Each conveyor roller that its neighbour drives by chain, on an outdoor driverless vehicle, turns on a fixed axle, which must drop in from above with its roller, must not rotate, and may shift endways by about 1 mm; we need 560 a year. The axle lies in two rails, 6 mm thick with inner faces 828 mm apart, in open slots 14.4 mm wide whose floors are 10 mm below the roller's axis, with 4 mm free beyond each rail. Two ball bearings of 20 mm bore sit on it, their middles 58 mm from one rail's inner face and 23 mm from the other's, and each may load it with 1 kN.

The bearings' bore suggests a plain 20 mm bright round bar in S235, used at its own diameter, so that nothing is turned along its length. The worst bending is at the bearing farther from its rail, 61 mm from the rail's middle. That rail carries 958 N: 958 N × 61 mm = 58 N m, or 74 MPa in a 20 mm bar.

Such a bar is strong enough, but it bends too far. With 1 kN on each bearing it slopes by 0.0103 rad, or 35 minutes of arc, at the farther bearing, and a deep-groove ball bearing takes about 10. So the axle is 38 mm thick between the bearings, ending 6 mm short of each, which brings the slope down to 4 minutes. The roller's ends are bored 40 mm there, which leaves 1 mm all round. A 5 mm fillet at each step ends 1 mm short of the bearing, and keeps the peak stress there to about 100 MPa, less than half of what S235 yields at.

The stock is therefore 38 mm bright round bar in S235, and only its ends are turned. The axle weighs 6.7 kg, where the plain bar would weigh 2.1 kg, and it goes into the roller before the second bearing.

The bar is sawn to 846 mm, which leaves 3 mm beyond each rail. Once the ends are turned, two flats are milled at each, 14 mm apart and 9.5 mm long. They drop into the 14.4 mm slots and stop the axle turning. Both ends are cut in line, or the axle would not seat in both rails.

The flats end 0.5 mm inside each rail's inner face. The full round beyond them forms shoulders, which hold the axle endways with 1 mm of float and need no clips. Zinc plating guards it against rain. But 8 µm of zinc adds 0.016 mm to the diameter, and 20 mm bright bar may already measure the full 20.00 mm, the most that a bearing's bore measures, so the bearings may not slide on it. Both ends are therefore turned, from the tip to the thick middle, to finish at 20 g6, which is 19.980 to 19.993 mm, over the zinc. They leave the lathe 0.016 mm smaller.

The model, in CadQuery, has the ends at 19.98 mm, as measured over the zinc:

```python
"""Roller axle. It stands on end here, along z from 0; in the vehicle it lies level, with its flats upright. AXLE_X gives the places of its two ends along the vehicle, and THICK_X those of its thick middle's."""

import cadquery as cq

AXLE_D, AXLE_X, AXLE_FLAT, AXLE_FLAT_L = 20, (613, 1459), 14, 9.5
THICK_D, THICK_X, THICK_FILLET = 38, (693, 1414), 5  # it ends 6 short of each bearing, and keeps them in line


def axle_flats(length):
    x, width = (AXLE_FLAT / 2 + AXLE_D) / 2, AXLE_D - AXLE_FLAT / 2
    flats = (
        cq.Workplane("XY")
        .pushPoints([(-x, 0), (x, 0)])
        .rect(width, 2 * AXLE_D)
        .extrude(AXLE_FLAT_L)
    )
    return flats.union(flats.translate((0, 0, length - AXLE_FLAT_L)))


length = AXLE_X[1] - AXLE_X[0]
thick = (
    cq.Workplane("XY", origin=(0, 0, THICK_X[0] - AXLE_X[0]))
    .circle(THICK_D / 2)
    .extrude(THICK_X[1] - THICK_X[0])
)
piece = (
    cq.Workplane("XY")
    .circle((AXLE_D - 0.02) / 2)  # 20 g6 over the zinc: the bearings slide on
    .extrude(length)
    .union(thick)
)
thin_edges = piece.edges("%CIRCLE").edges(cq.selectors.RadiusNthSelector(0)).vals()
thin_edges.sort(key=lambda e: e.Center().z)
piece = piece.newObject(thin_edges[1:3]).fillet(THICK_FILLET)  # the two at the steps, not those at the tips

result = piece.cut(axle_flats(length))
```
